A toothed belt's idler wheel turns on two 6004 ball bearings on a fixed 20 mm axle. The bearings' outer faces are 35 mm apart and each bearing is 12 mm wide; their inner rings measure 27 mm outside. The part keeps the inner rings at their distance. Around it the wheel turns at up to 375 rpm, with a bore of 38 mm. Sideways load from the belt is taken as 130 N. The bearings are sealed, and 200 parts are needed a year.

The gap between the bearings is 35 - 2 x 12 = 11 mm, and that is the sleeve's length. It matters more than any other size: if the sleeve is short, the inner rings can shift and the wheel gets side play; if it is long, the circlip finds no groove. So it is turned from C45 bar and faced to length.

The bore is 20.2 mm, which slides over the axle by hand. The outside is 23 mm, well inside the 27 mm of the inner ring, so the sleeve cannot rub on a seal or the turning wheel.

That leaves a wall of 1.4 mm and an end face of 95 mm². The inner ring's edge is rounded at the bore by up to 1 mm, so only the face from 22 to 23 mm surely bears on it, which is 35 mm². Under 130 N the pressure there is 3.7 MPa, which is little for steel, so a thicker wall would gain nothing.

CAD program (OpenSCAD, mm):

```openscad
// Traverse sleeve.

$fn = 96;

// 6004 bearing
bearing_bore = 20;
bearing_width = 12;

belt_width = 30;  // HTD 8M
PULLEY_RIM = 2.5;
SLEEVE_PLAY = 0.2;
SLEEVE_WALL = 1.5;
IDLER_W = belt_width + 2 * PULLEY_RIM;
length = IDLER_W - 2 * bearing_width;
eps = 0.01;

module tube() {
    difference() {
        cylinder(r = bearing_bore / 2 + SLEEVE_WALL, h = length, center = true);
        cylinder(r = (bearing_bore + SLEEVE_PLAY) / 2, h = length + 2 * eps, center = true);
    }
}

tube();
```
